An encoder carried by a motor's shaft must be kept from turning, yet follow the shaft as it shifts by about 0.12 mm lengthwise and a few hundredths sideways with heat. This part links the encoder to the motor housing. The encoder offers two M2.5 threads on a 48 mm circle, at 0° and 180°. The housing offers two M3 threads on a 66 mm circle, at 90° and 270°, on a face 3.9 mm lower. The shaft passes through the middle, 14 mm in diameter, and the surrounding room is 74 mm across. The only steady torque is the drag of two small bearings, but any twist reads as a position error at 131,072 steps a turn. The motor reverses all day; 10,000 are needed a year.

It must be stiff against turning and soft along the shaft, which is what a thin flat ring does. I use 0.3 mm stainless spring strip, 301, with the ring 42 mm inside and 54 mm outside. The encoder's screws sit on the ring's middle at 48 mm. The housing's screws are a quarter turn away, so four free arcs bend when the shaft moves lengthwise.

Two ears, 12 mm wide, are cranked down by 3.6 mm. With the strip's thickness that fills the 3.9 mm between the faces, so the spring is fitted without preload. The bends have an inside radius of 1.2 mm, four times the thickness, and run across the grain so that the hard strip does not crack.

A compound die blanks ring, ears and holes, and the feet are then formed on the multi-slide. The toes end 36 mm from the axis, with 4 mm corners, inside the 37 mm available.

The part in CadQuery (millimetres):

```python
"""Encoder tether."""

from math import cos, radians, sin
import cadquery as cq

CLEARANCE = {2.5: 2.9, 3: 3.4, 4: 4.5, 5: 5.5, 8: 9}
TETHER_T, TETHER_RING, TETHER_W, TETHER_RISE, TETHER_BEND, TETHER_KNEE, TETHER_TOE = 0.3, (42, 54), 12, 3.6, 1.2, 27.3, 36
FOOT_PCD = 66
LEG_PCD = 48


def polar(diameter, count, start=0.0):
    """Points on a bolt circle."""
    return [(diameter / 2 * cos(radians(start + 360 * k / count)), diameter / 2 * sin(radians(start + 360 * k / count))) for k in range(count)]


FEET = polar(FOOT_PCD, 2, 90)
LEGS = polar(LEG_PCD, 2)
TETHER_WEB, TETHER_CORNER = TETHER_KNEE + TETHER_BEND, 4

# Stiff in torsion, it gives along the shaft and across it; it lies on z = 0 and its two feet hang below
t, r, web, low = TETHER_T, TETHER_BEND, TETHER_WEB, -TETHER_RISE
ear = (
    cq.Workplane("YZ")
    .moveTo(TETHER_RING[0] / 2, 0)
    .lineTo(web - r, 0)
    .tangentArcPoint((r, -r))
    .lineTo(web, low + r + t)
    .tangentArcPoint((r + t, -r - t))
    .lineTo(TETHER_TOE, low)
    .lineTo(TETHER_TOE, low + t)
    .lineTo(web + t + r, low + t)
    .tangentArcPoint((-r, r))
    .lineTo(web + t, -r)
    .tangentArcPoint((-r - t, r + t))
    .lineTo(TETHER_RING[0] / 2, t)
    .close()
    .extrude(TETHER_W / 2, both=True)
    .edges("|Z and >Y")
    .fillet(TETHER_CORNER)
)
tether = (
    cq.Workplane("XY")
    .circle(TETHER_RING[1] / 2)
    .circle(TETHER_RING[0] / 2)
    .extrude(t)
    .union(ear)
    .union(ear.mirror("XZ"))
    .faces(">Z")
    .workplane(origin=(0, 0, 0))
    .pushPoints(LEGS)
    .hole(CLEARANCE[2.5])
    .faces(">Z")
    .workplane(origin=(0, 0, 0))
    .pushPoints(FEET)
    .hole(CLEARANCE[3])
)

result = tether
```
